A crossed roller bearing is filled through a radial hole in its outer ring. This part closes the hole and completes the raceway across it.

Radii are from the bearing's axis. The hole is 9 across up to radius 48, then 9.6 up to a flat pocket floor at 54. The pocket is 14 long round the ring and 11.1 wide along the axis; the ring ends at radius 56. The rollers, 6 mm thick and crossed at 45 degrees, run on an 80 circle through the hole's centreline, and the ring's land is 81 across. A 3 mm taper pin, 1:50, crosses the hole at radius 50.5, parallel to the bearing's axis.

Each passing roller presses with up to 1.7 kN. Grease must stay in. The part is fitted while the ring's track is ground, drawn out to load rollers, then put back in exactly the same position. 3,000 a year.

Returning to the same position decides the shape. A 13 mm head stops on the pocket floor and sets the depth; two flats 11 apart clock it in the 11.1 pocket; the taper pin locks it. An M3 thread in the head takes a handle for drawing it out.

It is turned from 100Cr6 bar, and the nose is induction hardened because rollers cross it. The nose carries the same 45 degree groove as the ring. The shank is ground to 8.98, a close fit in the 9 mm hole.

A roller pushes it outward with 1.7 × 0.707 = 1.2 kN. The pin, about 3.2 thick there, takes that in double shear at some 75 MPa.

The O-ring groove sits at radius 47, between raceway and pin, so neither the pin hole nor the thread can leak. It is 7.4 across, which squeezes a 1 mm cord by 20 %. The head's top ends at 55.5, inside the ring's outline.

The model, in CadQuery:

```python
"""Loading plug. Lies along x, with its origin on the bearing's axis, so that its groove continues the outer ring's."""

from math import radians, sqrt, tan
import cadquery as cq

SMALL_EDGE = 0.3
FLANGE_T = 12
MOTOR_PILOT_L = 3
BARREL_D, BARREL_L = 112, 23  # length from the housing's flange to its seam with the bearing's outer ring
FLANGE_BACK = MOTOR_PILOT_L + FLANGE_T
SEAM = FLANGE_BACK + BARREL_L
PLUG_GLAND_D = 7.4
PLUG_GLAND_W = 1.3
PLUG_GLAND_AT = 47
RING_L = 17
ROLLER_D = 6
ROLLER_CIRCLE = 80
ROLLER_AT = 48
ROLLER_PRELOAD = 0.003
OUTER_LAND_D = 81
VEE = (ROLLER_D - ROLLER_PRELOAD) / sqrt(2)  # from a roller's centre to the point of either groove
RELIEF_W, RELIEF_DEPTH = 1.1, 4.5  # at the point of each groove; depth from the roller circle
PLUG_D = 9
PLUG_PLAY = 0.02
PLUG_SUNK = 0.5
HEAD_D, HEAD_T, HEAD_FLATS, HEAD_NECK_D = 13, 1.5, 11, 8.4  # the head stops it and the flats clock it
PULLER_THREAD, PULLER_THREAD_L, PULLER_DRILL_L = 3, 2.8, 4  # takes the handle that puts it in and draws it out
PLUG_PIN_L, PLUG_PIN_TAPER, PLUG_PIN_AT = 16, 1 / 50, 50.5  # ISO 2339 taper pin, tight in ring and plug alike
HEAD_AT = BARREL_D / 2 - PLUG_SUNK - HEAD_T
PIN_TIGHT = 2.98
PITCH = {3: 0.5, 4: 0.7, 6: 1, 8: 1.25, 10: 1.5}  # ISO coarse threads
DRILL_POINT = 140


def turned(corners):
    """A piece turned about x. A corner is (diameter, x)."""
    return (
        cq.Workplane("XZ")
        .polyline([(x, d / 2) for d, x in corners])
        .close()
        .revolve(360, (0, 0, 0), (1, 0, 0))
    )


def taper_hole_d(z):
    """Of the hole for the plug's pin, at z from the seam, which is the ring's end face by the pin's thin end."""
    return PIN_TIGHT + PLUG_PIN_TAPER * (z - (RING_L - PLUG_PIN_L) / 2)


def tap_drill(thread):
    return round(thread - PITCH[thread] + 0.01, 1)


nose, top, shank_d, groove_z = OUTER_LAND_D / 2, HEAD_AT + HEAD_T, PLUG_D - PLUG_PLAY, ROLLER_AT - SEAM
gland_start, gland_end, neck = PLUG_GLAND_AT - PLUG_GLAND_W / 2, PLUG_GLAND_AT + PLUG_GLAND_W / 2, HEAD_AT - PLUG_GLAND_W
plug = turned([
    (0, nose), (shank_d - 2 * SMALL_EDGE, nose), (shank_d, nose + SMALL_EDGE),
    (shank_d, gland_start), (PLUG_GLAND_D, gland_start), (PLUG_GLAND_D, gland_end), (shank_d, gland_end),
    (shank_d, neck), (HEAD_NECK_D, neck), (HEAD_NECK_D, HEAD_AT), (HEAD_D, HEAD_AT),
    (HEAD_D, top - SMALL_EDGE), (HEAD_D - 2 * SMALL_EDGE, top), (0, top)])

flats = (
    cq.Workplane("YZ", origin=(HEAD_AT, 0, 0))
    .rarray(1, HEAD_FLATS + HEAD_T, 1, 2)
    .rect(HEAD_D, HEAD_T)
    .extrude(HEAD_T)
)

# the roller groove, from the roller circle outwards
roller_r, relief = ROLLER_CIRCLE / 2, RELIEF_W / 2
raceway = (
    cq.Workplane("YZ")
    .polyline([
        (roller_r, -VEE), (roller_r + VEE - relief, -relief), (roller_r + RELIEF_DEPTH, -relief),
        (roller_r + RELIEF_DEPTH, relief), (roller_r + VEE - relief, relief), (roller_r, VEE)])
    .close()
    .revolve(360, (0, 0, 0), (0, 1, 0))
)

# for the pin
pin_hole = cq.Workplane(obj=cq.Solid.makeCone(
    taper_hole_d(0) / 2, taper_hole_d(RING_L) / 2, RING_L, pnt=cq.Vector(PLUG_PIN_AT, 0, -groove_z)))

# a drilled hole with its point; the thread stands in it at its major diameter
drill_d = tap_drill(PULLER_THREAD)
point = drill_d / 2 / tan(radians(DRILL_POINT / 2))
puller_hole = turned([
    (0, top), (PULLER_THREAD, top), (PULLER_THREAD, top - PULLER_THREAD_L), (drill_d, top - PULLER_THREAD_L),
    (drill_d, top - PULLER_DRILL_L), (0, top - PULLER_DRILL_L - point)])

result = plug.cut(flats).cut(raceway).cut(pin_hole).cut(puller_hole)
```
